- Stands on a column and carries a valve's stepper motor and the cover over it.
- Datum: the column's end face (z = 0) and the column's axis.
- Column: 40 mm outside, 22 mm bore, four M3 threads on 30 mm at 45°.
- Motor: NEMA 23, on the same axis, face at z = 14; pilot 38.1 x 1.6 mm; holes for M5 on a 47.14 mm square; torque up to 1.9 N m.
- A 19 mm coupling turns inside.
- Cover: 1.52 mm sheet, 104.96 x 67.96 mm inside, its middle 3.5 mm to +x of the axis. Its long walls need support at z = 6. It has holes for M3 at z = 10: two in the rear wall (-y), 23 mm either side of the middle, and one in the middle of each end.
- Air, 10 to 60 °C; 300 a year.

The plate lines the motor up with the worm below, so both round fits are milled about one axis in 6061-T6. It is 16 mm thick and anodised black.

Underneath, a 40.1 mm recess, 2 mm deep, fits over the column. On top, a 38.2 mm recess takes the motor's pilot. The coupling passes through a 21 mm hole. The four M3 screws into the column have sunk heads, because the motor covers them. The motor's M5 threads are 10.5 mm deep and stay blind.

The upper half is 104.4 x 67.4 mm, 0.3 mm smaller than the cover on each side. The lower 8 mm is 70.4 mm wide. That step makes a ledge for the long walls, so the cover's weight rests on the plate and its screws only hold it in place. Four M3 threads in the edges take those screws.

The model, in CadQuery:

```python
"""Base plate.

z = 0 is its underside, 2 mm below the column's end face; x = 0 is the cover's middle, 3.5 mm to +x of the column's axis.
"""

import cadquery as cq

SHAFT_X = -205
CENTRES = 46
WORM_X = SHAFT_X - CENTRES
COLUMN_D = 40
BASE_Y = 80
BASE_T = 16
COLUMN_PCD = 30
COLUMN_SUNK = 2
MOTOR_HOLES = 47.14
MOTOR_PILOT = 38.1
COVER_X = -247.5
COVER_Y = 88
COVER_L = 108
COVER_W = 71
SHEET = 1.52
COVER_PLAY = 0.3
COVER_SCREW_X = 23
COVER_SCREW_Z = 4
BASE_L, BASE_W, MOTOR_X = COVER_L - 2 * (SHEET + COVER_PLAY), COVER_W - 2 * (SHEET + COVER_PLAY), WORM_X - COVER_X
LEDGE_W = COVER_W - 2 * COVER_PLAY  # the cover's long walls stand on it
CORE = {3: 2.5, 4: 3.3, 5: 4.2, 6: 5, 8: 6.8, 10: 8.5}

BASE_SCREW_Z, BASE_HOLE, BASE_SUNK = COVER_Y + COVER_SCREW_Z - BASE_Y, 21, 5.5

ledge = cq.Workplane("XY").rect(BASE_L, LEDGE_W).extrude(COVER_Y - BASE_Y).edges("|Z").fillet(2)
part = cq.Workplane("XY").rect(BASE_L, BASE_W).extrude(BASE_T).edges("|Z").fillet(2).union(ledge)

part = part.faces("<Z").workplane(origin=(MOTOR_X, 0, 0)).hole(COLUMN_D + 0.1, COLUMN_SUNK)

top = cq.Workplane("XY", origin=(MOTOR_X, 0, BASE_T))
part = (
    part.copyWorkplane(top)
    .cboreHole(BASE_HOLE, MOTOR_PILOT + 0.1, 2)
    .copyWorkplane(top)
    .rarray(MOTOR_HOLES, MOTOR_HOLES, 2, 2)
    .cboreHole(CORE[5], 5, 10.5, 12.5)
    .copyWorkplane(top)
    .polarArray(COLUMN_PCD / 2, 45, 360, 4)
    .cboreHole(3.4, 6.5, BASE_SUNK)
)

part = (
    part.copyWorkplane(cq.Workplane("XZ", origin=(0, -BASE_W / 2, BASE_SCREW_Z)))
    .pushPoints([(i * COVER_SCREW_X, 0) for i in (-1, 1)])
    .cboreHole(CORE[3], 3, 5.5, 6.5)
)
for end in (">X", "<X"):
    part = part.faces(end).workplane(origin=(0, 0, BASE_SCREW_Z)).cboreHole(CORE[3], 3, 5.5, 6.5)

result = part
```
